An electric parallel gripper on a lathe-loading robot picks up steel shafts, 18 mm in diameter and 0.3 kg, and holds them crosswise. Each of its two jaws carries one finger.

Datum: the finger's foot, z toward the work, y from the gripper's middle plane outward. With a shaft gripped, the shaft's axis is at y = 0, z = 46, and the jaw's face is at y = 14.5. The jaw is 15 mm wide and backs the finger up to z = 18. Two M3 × 16 screws come through its 8 mm thickness at z = 5 and 13. Without a shaft the jaws close 0.5 mm further each, and the fingers must not touch.

The jaw presses with 100 N, 140 N at peak. Coolant and chips are about, and the shafts must not be scratched. 6,000 fingers a year.

The finger is a plain bar with one shaped seat, so it is sawn from 15 × 8 mm flat bar. Only the seat is milled and the threads tapped. 6061-T6 yields before a steel shaft does, and the smooth round seat spreads the grip.

- The 8 mm thickness fills the space from the jaw's face to 6.5 mm from the middle. Two fingers thus stand 13 mm apart on a shaft, and still 12 mm apart when closed empty.
- The seat is an 18 mm round hollow, 2.5 mm deep, which centres the shaft and stops it slipping sideways.
- A length of 55 mm leaves a lip of nearly 3 mm beyond the seat.
- Bending is greatest at the jaw's edge: 140 N × 28 mm / 160 mm³ = 25 MPa, far below yield.
- The M3 threads run through the full 8 mm.

The model, in OpenSCAD:

```openscad
// Finger. The origin is at its foot, on the face toward the shaft: y = 0 here is y = 6.5 from the gripper's middle plane.

$fn = 96;
eps = 0.1;

GRIPPER_END = 116;
FINGER_W = 15;
FINGER_T = 8;
FINGER_L = 55;
FINGER_GAP = 6.5;
FINGER_SCREWS = [[0, 5], [0, 13]];  // x, z
FINGER_M = 3;
WORK_D = 18;
WORK_AT = 164;

FINGER_FROM = GRIPPER_END + 2;

module seat_of_the_work() {
    translate([0, -FINGER_GAP, WORK_AT - FINGER_FROM])
        rotate([0, 90, 0])
            cylinder(d = WORK_D, h = FINGER_W + 2 * eps, center = true);
}

module threads() {
    for (spot = FINGER_SCREWS)
        translate([spot[0], -eps, spot[1]])
            rotate([-90, 0, 0])
                cylinder(d = FINGER_M, h = FINGER_T + 2 * eps);
}

module finger() {
    difference() {
        translate([-FINGER_W / 2, 0, 0])
            cube([FINGER_W, FINGER_T, FINGER_L]);
        seat_of_the_work();
        threads();
    }
}

finger();
```
